This housing holds the motor of a robot joint. Two per arm, 20 a year.

Datum: the back of the reducer's flange, z toward the output.
- Reducer: flange 132 mm; body 92 mm, reaching z = −26.5.
- Bearing shield: a disc just under 92 mm, 2.5 thick, directly behind the reducer.
- Stator: 85 mm, from z = −66 to −36, bonded; windings stand out 5.5 more. Leads leave on a 72 mm circle at 50°. The rotor's air gap is 0.5 mm.
- Rear bearing: 32 × 7 mm, z = −80.5 to −73.5.
- Behind: an 80 mm brake and a cup, 87 mm in bore, that laps over the housing by 5. Three M3 screws hold them, on a 50 mm circle at 70°, 180° and 290°.
- Arm link: 100 mm bore. Eight M5 × 25 screws on a 120 mm circle clamp reducer and housing to it; a 3 mm pin at 22.5° clocks them.

Motor and brake react with 5 N m at most. The joint's own torque, up to 459 N m, passes from the reducer through this housing's flange to the link. Motor heat must reach the link.

The 0.5 mm air gap decides how this is made. Rear bearing, stator and reducer must share one axis, so the outside is turned first and all bores are then cut in one chucking. I use 6061-T6, which machines well and leads the motor's heat to the link. Holes and lead notch are milled.

A 4 mm flange lies between reducer and link, so the M5 screws clamp all three. Their grip carries the joint's 459 N m, which is 7.65 kN at their 60 mm radius. Eight screws of class 12.9, drawn to 10 kN each, hold 12 kN at a friction of 0.15. The pilot is 99.92 mm, for the link's 100 mm bore. Behind it the outside steps down to 91 mm, which leaves a 3 mm wall round the stator; 5 N m is little for it.

Inside, steps give each part its stop: a ledge for the shield, a shoulder for the stator, and a 2 mm lip behind the bearing. The 9 mm rear wall holds bearing and M3 threads. A 10 mm notch at 50° lets the leads out. The last 5.5 mm are turned to 86.85 mm for the cup.

CAD program (CadQuery, mm):

```python
"""Housing 32. z = 0 is the flange's face on the link; the brief's datum, the back of the reducer's flange, lies at z = 4."""

import math
import cadquery as cq

FLANGE = 132
PCD = 120
HOUSING = 100
BODY = 92
DEEP = 26.5
STATOR = 85
STACK = 30
END = 5.5
HOUSING_FLANGE = 4
REAR_WALL = 9
BOARD_PCD = 50
BOARD_ANGLES = (70, 180, 290)
BOARD_HOLE = 3
SEAT_LAP = 5
LAP_PLAY = 0.15
SHIELD_T = 2.5
BEARING_LIP = 1.5
BEARING_D = 32
BEARING_W = 7
NOTCH_ANGLE = 50
NOTCH_W = 10
NOTCH_R = 3.5
CASE_DOWEL = 3  # at each flange a pilot centres, one diamond pin clocks, and the screws' grip takes the torque
PILOT_PLAY = 0.08  # of a housing in its link, and of the shield in the housing
BOLTS = 8
OUTPUT_ANGLE = 22.5
CLEAR = 5.5

rear = HOUSING_FLANGE - DEEP  # the reducer's rear face
front = rear - BEARING_LIP - BEARING_W  # the shoulder under the front bearing
seat = front - 1 - STACK  # the shoulder under the stator
floor = seat - END - 2
back = floor - REAR_WALL
leads = STATOR - 13  # circle on which the motor's leads leave the winding

pilot, tail, step = (HOUSING - PILOT_PLAY) / 2, STATOR / 2 + 3, rear - 7
spigot = (min(STATOR + 2, HOUSING - 4) - LAP_PLAY) / 2  # the cup behind the brake laps over it
ledge = rear - 0.1 - SHIELD_T
lip, bearing = BEARING_D / 2 - BEARING_LIP, floor - BEARING_W

# corners (radius, z)
housing_profile = [
    (FLANGE / 2, HOUSING_FLANGE),
    (FLANGE / 2, 0),
    (pilot, 0),
    (pilot, step + 0.5),
    (pilot - 0.5, step),
    (tail, step),
    (tail, back + SEAT_LAP + 0.5),
    (spigot, back + SEAT_LAP + 0.5),
    (spigot, back + 0.5),
    (spigot - 0.5, back),
    (lip, back),
    (lip, bearing),
    (BEARING_D / 2, bearing),
    (BEARING_D / 2, floor - 0.5),
    (BEARING_D / 2 + 0.5, floor),
    (STATOR / 2 - 3, floor),
    (STATOR / 2 - 3, seat),
    (STATOR / 2, seat),
    (STATOR / 2, ledge - 0.3),
    (STATOR / 2 + 0.3, ledge),
    (BODY / 2, ledge),
    (BODY / 2, HOUSING_FLANGE - 0.5),
    (BODY / 2 + 0.5, HOUSING_FLANGE),
]

bolt_holes = (
    cq.Workplane("XY")
    .polarArray(PCD / 2, 0, 360, BOLTS)
    .circle(CLEAR / 2)
    .extrude(HOUSING_FLANGE)
)
case_pin = (
    cq.Workplane("XY")
    .polarArray(PCD / 2, OUTPUT_ANGLE, 360, 1)
    .circle(CASE_DOWEL / 2)
    .extrude(HOUSING_FLANGE)
)
board_holes = (
    cq.Workplane("XY", origin=(0, 0, back))
    .pushPoints([
        (BOARD_PCD / 2 * math.cos(math.radians(a)), BOARD_PCD / 2 * math.sin(math.radians(a)))
        for a in BOARD_ANGLES
    ])
    .circle(BOARD_HOLE / 2)
    .extrude(REAR_WALL)
)

# From a radius out through the rim.
notch_start, notch_end = leads / 2 - 2.5, STATOR / 2 + 2 * NOTCH_W
housing_notch = (
    cq.Workplane("XY")
    .box(notch_end - notch_start, NOTCH_W, REAR_WALL, centered=(True, True, False))
    .edges("|Z")
    .fillet(NOTCH_R)
    .translate(((notch_start + notch_end) / 2, 0, back))
    .rotate((0, 0, 0), (0, 0, 1), NOTCH_ANGLE)
)

housing = (
    cq.Workplane("XZ")
    .polyline(housing_profile)
    .close()
    .revolve(360, (0, 0, 0), (0, 1, 0))
    .cut(bolt_holes)
    .cut(case_pin)
    .cut(board_holes)
    .cut(housing_notch)
)

result = housing
```
